Each arm of a toy quadcopter is an aluminium tube, 18 mm outside with a 0.5 mm wall, pushed into a plastic sleeve at both ends; this piece sits inside the tube's end and gives the sleeve's screws something to hold. Taking the tube's end as datum, 2 mm screws 8 mm long come in from above and below at 4 and 14 mm, from seats 12.3 mm off the axis, and the end has a half-round notch 1.5 mm wide on the left and right. Beyond the end the sleeve offers a slot 18 mm wide, 1.5 mm high and 0.8 mm deep, two 1.4 mm and two 0.8 mm leads must pass through, and the joint must neither twist nor pull out when the 0.62 kg craft is picked up by one arm; 400,000 a year.

Half a millimetre of aluminium is too thin for a screw thread, so the thread has to be in this piece. Two columns, 4.4 mm thick, stand across the bore at 4 and 14 mm. Each has a hole right through, so one column takes a screw from above and one from below, and each screw gets about 4 mm of plastic. The columns also keep the screws from crushing the tube.

A 1.2 mm rib joins the columns and splits the bore in two, with the leads on either side.

Flat wings at the open end match the 17 mm bore and grip it. Their lip, 17.8 mm wide and 0.7 mm thick, enters the sleeve's slot. It is 1.3 mm high and lies over the tube's 1.5 mm notches, so it doesn't touch the tube's end. Small keys, 1.4 mm round, sit in the notches, and stop the piece on their floors, 0.75 mm deep. Together lip and keys stop the tube from turning in the sleeve.

ABS, injection moulded, parted through the wings. The pins for the screw holes meet in the middle, so no slide is needed.

CAD program (build123d, mm):

```python
"""Tube insert. Takes the four screws of a sleeve, with the leads on both sides of it. Its wings grip the bore, its keys stop in the notches of the tube's end, and lip and keys together lock the tube to the sleeve."""

import math
from build123d import *

DRAFT = 1
PILOT = 1.6
BOSS = 4.2
TUBE_D = 18
TUBE_WALL = 0.5
INSERT_R, WING_HALF, WING_T, WING_LIP = TUBE_D / 2 - TUBE_WALL - 0.08, 8.9, 1.3, 0.7  # the insert in each tube end
KEY_D = 1.4
SLEEVE_SCREWS = (4, 14)  # from the mouth of a sleeve, and from the end of a tube
Y = Vector(0, 1, 0)
Z = Vector(0, 0, 1)
SUBTRACT = Mode.SUBTRACT


def both_sides(half):
    """The outline of a symmetric piece from the corners of its right half, front to back."""
    return [(x, -y, *more) for x, y, *more in half] + half[::-1]


def lean(height, draft=DRAFT):
    return abs(height) * math.tan(math.radians(draft))


def peg(at, d, length, way=Z, draft=0.6):
    """A pin, boss or cored hole, d across where it starts; it narrows by the draft (a negative one widens)."""
    plane = Plane(at, z_dir=way)
    return Solid.make_cone(d / 2, d / 2 - lean(length, draft), length, plane) if draft else Solid.make_cylinder(d / 2, length, plane)


def rod(at, d, length, way=Z):
    return peg(at, d, length, way, 0)


def pilot(at, depth, way=Z):
    """The cored hole for a 2 mm thread-forming screw."""
    return peg(at, PILOT + lean(depth, 0.6), depth, way)


def block(x0, x1, y0, y1, z0, z1, draft=0.0, r=0.0):
    """A block of the given plan at z0, which narrows by the draft toward z1; r rounds its corners."""
    ends = []
    for z, d in ((z0, 0), (z1, lean(z1 - z0, draft))):
        rim = Wire.make_polygon([(x0 + d, y0 + d, z), (x1 - d, y0 + d, z), (x1 - d, y1 - d, z), (x0 + d, y1 - d, z)])
        ends.append(rim.fillet_2d(r - d, rim.vertices()) if r else rim)
    return Solid.make_loft(ends, ruled=True) if draft else Solid.extrude(Face(ends[0]), Z * (z1 - z0))


def rib(a, b, thick, z0, z1, draft=0.6):
    """A rib from a to b in plan, thick at z0."""
    run = Vector(b) - Vector(a)
    return Pos(*a) * Rot(Z=math.degrees(math.atan2(run.Y, run.X))) * block(0, run.length, -thick / 2, thick / 2, z0, z1, draft)


def outline(corners, radius=0.0):
    """A sketch through corners (x, y) or (x, y, radius)."""
    with BuildSketch() as sketch:
        with BuildLine():
            if radius or len(corners[0]) > 2:
                FilletPolyline(*[c[:2] for c in corners], radius=[c[2] if len(c) > 2 else radius for c in corners], close=True)
            else:
                Polyline(*corners, close=True)
        make_face()
    return sketch.sketch


(near, far), bore = SLEEVE_SCREWS, TUBE_D / 2 - TUBE_WALL
with BuildPart() as insert:
    for way in (1, -1):
        add([*(peg((x, 0, 0), BOSS + 0.2, TUBE_D / 2, Z * way) for x in SLEEVE_SCREWS), rib((near, 0), (far, 0), 1.2, 0, way * 6)])
    with BuildSketch():
        Polygon((0, 0), (far + 3, 0), (far + 3, INSERT_R - 1.2), (far + 1.4, INSERT_R), (0, INSERT_R), align=None)
    revolve(axis=Axis.X, mode=Mode.INTERSECT)
    wing = [(-WING_LIP, WING_HALF), (0, WING_HALF), (0, bore), (2, bore), (near + 1, 1)]
    extrude(outline(both_sides(wing)), WING_T / 2, both=True)
    add([rod((0.05, way * (WING_HALF - 0.1), 0), KEY_D, 2, -Y * way) for way in (1, -1)])
    add([pilot((x, 0, way * INSERT_R), INSERT_R, -Z * way) for x in SLEEVE_SCREWS for way in (1, -1)], mode=SUBTRACT)

result = insert.part
```
